Cross frame member of a lifting vehicle, between a main beam and the outer long rail. Distances are from the vehicle's centre line, heights from the floor.
- Main beam: outer face at 340 mm, from 100 to 460 high.
- Outer rail: inner face at 887 mm, from 465 to 560 high.
- A 20 mm lift plate meets one side at 300 to 320 high, from 340 to 887 mm. It brings 20 kN down, centred at 650 mm.
- A 20 mm wheel plate meets the other side at 530 to 550 high, from 513 to 887 mm. It brings 12.7 kN up, centred at 700 mm.
- Along the wheel plate's inner edge an 8 mm beam is welded to the same side, at 505 to 513 mm, from 430 to 550 high.
- On one of a vehicle's four, a 5 mm service plate is welded to that side too, at 920 to 925 mm, from 230 to 380 high.
- A cable tray 70 mm wide runs through, centred at 400 mm; tray and cables fill 340 to 409 high.
- Below 450 high, keep everything beyond 940 mm free for a service hatch.
- Indoors; 160 a year.

The two loads pull opposite ways, nearly above each other, so 12.7 kN stays within this plate and only the rest goes on to the beam and the rail. That suits one flat piece, laser cut from 8 mm S355 and welded in. Its root takes the beam's full 360 mm depth for the first 60 mm, then both edges rise at 45°, the upper one to the top of the rail.

A notch of 100 x 70 mm at the beam lets the tray and its cables through. Two openings take out about 3.5 kg. Between them I leave a band 100 mm high, from 260 to 360, where the lift plate is welded. As a beam over the longer opening it sees 20,000 x 360 / 4 / 13,333 = 135 MPa. The 80 mm band over the upper opening carries the wheel plate at about 112 MPa. Below 450 mm the outer end stops at 930, clear of the hatch.

CAD program (build123d, mm):

```python
"""Lift outrigger. It stops short of the side, to leave the hatch free.

Drawn lying flat: x is the distance from the vehicle's centre line, y the height from the floor, and z = 0 the middle of the plate.
"""

from build123d import *

WIDTH = 2000
SKIRT_Z = 150
BAND_Y = 900
SKIN = 3
BEAM_Y, BEAM_W, BELLY_Z, BEAM_TOP, FRAME_TOP = 290, 100, 100, 460, 560  # boxed main beams, and the cross frames' top
PLATE = 8
LIFT_FRAME_REACH = 930
ROOT_L = 60
STRINGER_T = 10
SILL = 40
POST_TOP = 450
TRAY_Z = 340
TRAY_NOTCH = (100, 70)
OUTRIGGER_WINDOW, OUTRIGGER_SLOT = (550, 850, 360, 480), (490, 850, 195, 260)  # over and under the lift pad
SIDE_Y = WIDTH / 2
BEAM_OUT = BEAM_Y + BEAM_W / 2
POST_Y, SILL_Y, STRINGER_Y = SIDE_Y - SKIN - PLATE, SIDE_Y - SKIN - SILL, BAND_Y - SKIN - STRINGER_T
SILL_TOP = SKIRT_Z + SILL
CUT = Mode.SUBTRACT


def panel(x0, x1, y0, y1, radius=0, mode=Mode.ADD):
    """A rectangle between limits, in the open sketch."""
    with Locations(((x0 + x1) / 2, (y0 + y1) / 2)):
        if radius:
            RectangleRounded(abs(x1 - x0), abs(y1 - y0), radius, mode=mode)
        else:
            Rectangle(abs(x1 - x0), abs(y1 - y0), mode=mode)


def outline(*points, mode=Mode.ADD):
    """A closed outline in the open sketch; a point's third number rounds its corner."""
    face = Face(Wire.make_polygon([p[:2] for p in points]))
    for x, y, radius in (p for p in points if len(p) > 2):
        face = face.fillet_2d(radius, [face.vertices().sort_by_distance((x, y))[0]])
    add(face if face.normal_at().Z > 0 else -face, mode=mode)


def frame_edge():
    """The outer end of a cross frame that reaches the side. This part takes only the last two points, at the outer rail."""
    return [(SILL_Y, SKIRT_Z), (SILL_Y, SILL_TOP), (POST_Y, SILL_TOP), (POST_Y, POST_TOP), (STRINGER_Y, POST_TOP), (STRINGER_Y, FRAME_TOP)]


def outrigger_face(edge):
    """Its root takes the whole depth of the beam, from flange to cap."""
    knee = BEAM_OUT + ROOT_L
    with BuildSketch() as face:
        outline(
            (BEAM_OUT, BELLY_Z), (knee, BELLY_Z), (knee + SKIRT_Z - BELLY_Z, SKIRT_Z, 40), *edge,
            (knee + FRAME_TOP - BEAM_TOP, FRAME_TOP), (knee, BEAM_TOP, 40), (BEAM_OUT, BEAM_TOP))
    return face.sketch


edge = [(LIFT_FRAME_REACH, SKIRT_Z), (LIFT_FRAME_REACH, POST_TOP), *frame_edge()[-2:]]

with BuildPart() as outrigger:
    with BuildSketch():
        add(outrigger_face(edge))
        top, end = TRAY_Z + TRAY_NOTCH[1], BEAM_OUT + TRAY_NOTCH[0]
        outline((BEAM_OUT, TRAY_Z), (end, TRAY_Z, 5), (end, top, 5), (BEAM_OUT, top), mode=CUT)
        panel(*OUTRIGGER_WINDOW, 50, CUT)
        panel(*OUTRIGGER_SLOT, 30, CUT)
    extrude(amount=PLATE / 2, both=True)

result = outrigger.part
```
